A drilling spindle's two-pole, three-phase induction motor must give 0.019 N m at 300,000 rpm from a 5,050 Hz supply, and this part carries its winding and its magnetic field. It sits in a water-cooled jacket with a 36 mm bore, its rear end against a shoulder that narrows to 34.5 mm, and surrounds a rotor 15.96 mm in diameter whose copper cage has bars 20 mm long. The rotor can shift 0.15 mm sideways, heat must pass outward into the jacket, and we build 1,500 motors a year.

Eddy loss grows with the square of sheet thickness, and at 5,050 Hz it rules the choice: 0.35 mm sheet would lose about three times as much as 0.2 mm. So the core is 100 bonded sheets of NO20, 20 mm long like the cage. That makes 150,000 sheets a year, enough to repay a stamping die.

- **Bore 16.6 mm:** the gap is 0.32 mm, twice the rotor's possible shift.
- **Twelve slots:** two for each pole and phase, of about 20 mm² each. Mouths 1.2 mm wide let the wires in, and 0.6 mm corner radii spare the insulation.
- **Iron:** teeth are 2.2 mm wide with parallel sides, and the ring behind them is 3.4 mm deep. With 0.5 T in the gap they carry about 1.0 T and 1.2 T.
- **Outside 35.96 mm:** this leaves 0.02 mm all round for a bond that also conducts the heat.

CAD program (build123d, mm):

```python
"""Stator core."""

from build123d import *

FIT = 0.04  # slip fit in the jacket's bore, taken off the core's outside diameter
CORE_D = 36
CORE_BORE = 16.6
CORE_L = 20
SLOTS, SLOT_IN, SLOT_OUT, TOOTH, SLOT_MOUTH, SLOT_FILLET = 12, 19.6, 29.2, 2.2, 1.2, 0.6


def stator_slots():
    with BuildSketch() as slots:
        Circle(SLOT_OUT / 2)
        Circle(SLOT_IN / 2, mode=Mode.SUBTRACT)
        with PolarLocations(CORE_D / 3, SLOTS, 180 / SLOTS):
            Rectangle(CORE_D / 4, TOOTH, mode=Mode.SUBTRACT)
        fillet([v for v in slots.vertices() if abs(v.Y) > 0.1], SLOT_FILLET)
    return slots.sketch


with BuildPart() as core:
    with BuildSketch():
        Circle((CORE_D - FIT) / 2)
        Circle(CORE_BORE / 2, mode=Mode.SUBTRACT)
        add(stator_slots(), mode=Mode.SUBTRACT)
        with PolarLocations(SLOT_IN / 2, SLOTS):
            Rectangle(4, SLOT_MOUTH, mode=Mode.SUBTRACT)
    extrude(amount=CORE_L)

result = core.part
```
